Please design the piston of a double-acting miniature cylinder with a 16 mm bore. Z 0 is its lowest point, at the bottom of the stroke.

It stops there on the floor of a central well, 8 mm wide; the bore's own floor is at Z 1.0. It travels 4.98 mm up, until its top, at Z 4.7 when down, meets a flat plug with a 5 mm rod hole, chamfered to 5.6 mm. It takes both end stops itself. Air enters the bore's wall up to Z 2.2 at the bottom and from Z 9.0 at the top, and the seal must not run over either opening. Air must reach the piston's whole face at both ends.

The seal is a 13 × 1.5 O-ring and should drag little. The rod stands on the top face with a 4.36 mm shoulder and an M3 stud, 4.5 mm long. The piston is screwed on from below at 0.5 N m, with medium-strength anaerobic sealant on the thread. Load: 161 N at 8 bar. 1,000 a year.

Low drag and clean end stops settle this shape. The piston is turned from 6061 bar, with thread, stop face, outside and groove in one chucking, so it runs true on the rod.

The disc is 15.85 mm in diameter, which leaves 0.075 mm all round when the ring centres it. A 13.35 mm groove squeezes the ring by 12%. The groove lies from Z 2.0 to 3.8. The ring's contact therefore stays above the lower air opening, and at the top of the stroke the groove ends at Z 8.8, below the upper one.

A 7 mm boss on each face makes the stop. The lower one is 1.4 mm high and holds the disc 0.4 mm off the bore's floor. The upper one is 0.3 mm high and leaves a gap of 0.3 mm at the plug.

The M3 thread goes right through, from one air chamber to the other; the sealant locks it and shuts it against the air. Two 1.5 mm holes, 11 mm apart, take a pin driver; at 0.5 N m each pin pushes with 500 / 11 = 45 N.

The part in CadQuery (millimetres):

```python
"""Piston. Origin: the lower boss, which stops in the cylinder's well."""

from math import radians, tan
import cadquery as cq

edge = 0.3              # chamfer of the thread's two mouths
small_edge = 0.2        # chamfer of the disc's outside edges
drill_angle = 140
M3 = (3, 0.5)
piston_d, piston_h, piston_land = 15.85, 4.7, 0.6
boss_d, top_boss_h = 7, 0.3         # end stops on both faces, which leave room for the air
spanner_d, spanner_pitch, spanner_depth = 1.5, 11, 1.8
piston_groove_d = 13.35
piston_groove_w = 1.8
disc_h = piston_groove_w + 2 * piston_land
low_boss_h = piston_h - top_boss_h - disc_h


def point_h(d):
    return d / 2 / tan(radians(drill_angle / 2))


disc = (
    cq.Workplane("XY", origin=(0, 0, low_boss_h))
    .circle(piston_d / 2)
    .extrude(disc_h)
    .edges("%CIRCLE")
    .chamfer(small_edge)
)
groove = (
    cq.Workplane("XY", origin=(0, 0, low_boss_h + piston_land))
    .circle(piston_d / 2)
    .circle(piston_groove_d / 2)
    .extrude(piston_groove_w)
)
boss = cq.Workplane("XY").circle(boss_d / 2).extrude(piston_h)

piston = (
    disc.cut(groove)
    .union(boss)
    .faces(">Z")
    .workplane(origin=(0, 0, piston_h))
    .hole(M3[0])
    .edges(cq.selectors.RadiusNthSelector(0))
    .chamfer(edge)
)

spanner_hole = (
    cq.Workplane("XZ", origin=(0, 0, low_boss_h))
    .polyline([
        (0, 0),
        (spanner_d / 2, 0),
        (spanner_d / 2, spanner_depth),
        (0, spanner_depth + point_h(spanner_d)),
    ])
    .close()
    .revolve(360, (0, 0), (0, 1))
)
for x in (-spanner_pitch, spanner_pitch):
    piston = piston.cut(spanner_hole.translate((x / 2, 0, 0)))

result = piston
```
